This part joins a model crane's column to its slewing shaft. Datum: shaft axis and the part's underside; x points forward.

- Below: a 30 mm thrust washer. The shaft's spigot, 15.04 mm across and 12 mm long, enters from below. It has a flat on the −x side, 6.7 mm from the axis, centred 6 mm up.
- Above the spigot: a hose liner, 13.09 mm across and 6 mm long, also put in from below. Four hoses, 7.5 mm as a bundle, go on upward.
- Sides: two column cheeks with inner faces 18 mm apart. Each has holes of 4 mm at x 11.5, height 26; 3 mm at x −7.5, height 24; and 2.9 mm at x 0.5, height 26.
- The lift cylinder's foot, 8.8 mm wide, swings on a 4 mm pin through the first holes. Its 16 mm barrel comes down to height 30.1.

Loads: 2 N m about the axis, 5.2 N m tipping, 283 N from the cylinder. Outdoor use; 40 a year.

Round below and forked above, this is a turned piece with two ears milled on it. I use 6061 bar, 35 mm across, which covers the washer.

The body is 18 mm high and the ears end at 30 mm, just under the barrel's lowest sweep. They are 4.5 mm thick with 9 mm between them, so the cylinder's foot has 0.1 mm each side. Their outer faces are the cheeks' 18 mm.

The tipping moment goes through the 4 mm and 3 mm holes, 19 mm apart: 5.2 / 0.019 = 270 N, or about 136 N a side. A 3 mm dowel that bears on 4 mm of the ear's depth makes that 11 MPa. Both are reamed together with the cheeks; an M2.5 thread in each ear holds the cheek meanwhile.

The spigot's bore is 15 mm, a press fit, and an M3 screw through the wall bears on the flat. Above it a 13 mm seat takes the liner, which stops against the ears. The seat opens between the ears, where the hoses come out.

CAD program (FreeCAD, mm):

```python
"""Column flange."""

import FreeCAD as App
import Part
from FreeCAD import Vector

EDGE = 0.3  # lead-in chamfer
POINT = 0.3  # height of a 118 degree drill point over its diameter
HOUSING_D = 35
PASSAGE = 8.5
SPIGOT_D = 15
SPIGOT_L = 12
LINER_D = 13
LINER_L = 6
FLANGE_H = 18
EAR_H, EAR_BACK, EAR_GAP = 12, -12, 9
COLUMN_W = 18  # between the cheeks
FOOT_PIN = (11.5, 8)
CHEEK_SCREW = (0.5, 8)
DOWEL = (-7.5, 6)
DOWEL_D = 3
PIN_D = 4
RIGHT = (1, 0, 0)
SIDES = (-1, 1)


def half_section(points):
    """The face that a turned piece is revolved from, through (diameter, z)."""
    corners = [Vector(d / 2, 0, z) for d, z in points]
    return Part.Face(Part.makePolygon(corners + corners[:1]))


def ring_section(outside, inside):
    return half_section([*outside, *reversed(inside)])


def drills(bores):
    """The room that drills, taps and reamers leave."""
    return [Part.makeCylinder(d / 2, depth, Vector(*at), Vector(*along)) for at, along, d, depth in bores]


FLANGE_TOP, LINER_TOP = FLANGE_H + EAR_H, SPIGOT_L + 0.5 + LINER_L
FLANGE = ([(HOUSING_D - 2 * EDGE, 0), (HOUSING_D, EDGE), (HOUSING_D, FLANGE_TOP)],
          [(SPIGOT_D + 2 * EDGE, 0), (SPIGOT_D, EDGE), (SPIGOT_D, SPIGOT_L + 0.5),
           (SPIGOT_D - 0.2, SPIGOT_L + 0.5), (SPIGOT_D - 0.2, SPIGOT_L + 1),
           (LINER_D, SPIGOT_L + 1 + POINT * (SPIGOT_D - 0.2 - LINER_D)), (LINER_D, LINER_TOP),
           (PASSAGE, LINER_TOP), (PASSAGE, FLANGE_TOP)])
EAR_T = (COLUMN_W - EAR_GAP) / 2
# each bore: at, along, diameter, depth
FLANGE_PIN_BORES = [((FOOT_PIN[0], -COLUMN_W / 2, FLANGE_H + FOOT_PIN[1]), (0, 1, 0), PIN_D, COLUMN_W + 0.5),
                    *(((DOWEL[0], side * COLUMN_W / 2, FLANGE_H + DOWEL[1]), (0, -side, 0), DOWEL_D, EAR_T + 0.5) for side in SIDES)]
FLANGE_BORES = [*(((CHEEK_SCREW[0], side * COLUMN_W / 2, FLANGE_H + CHEEK_SCREW[1]), (0, -side, 0), 2.5, EAR_T + 1) for side in SIDES),
                ((-HOUSING_D / 2, 0, SPIGOT_L / 2), RIGHT, 3, (HOUSING_D - SPIGOT_D) / 2 + 1)]

flange = ring_section(*FLANGE).revolve(Vector(0, 0, 0), Vector(0, 0, 1), 360)

# clear everything above the flange except the two ears
ears = [Part.makeBox(HOUSING_D, EAR_T, EAR_H, Vector(EAR_BACK, side * (EAR_GAP + EAR_T) / 2 - EAR_T / 2, FLANGE_H))
        for side in SIDES]
around = Part.makeCylinder(HOUSING_D, EAR_H, Vector(0, 0, FLANGE_H)).cut(ears)
flange = flange.cut(around)

flange = flange.cut(drills([*FLANGE_BORES, *FLANGE_PIN_BORES]))

result = flange.removeSplitter()
Part.show(result)
```
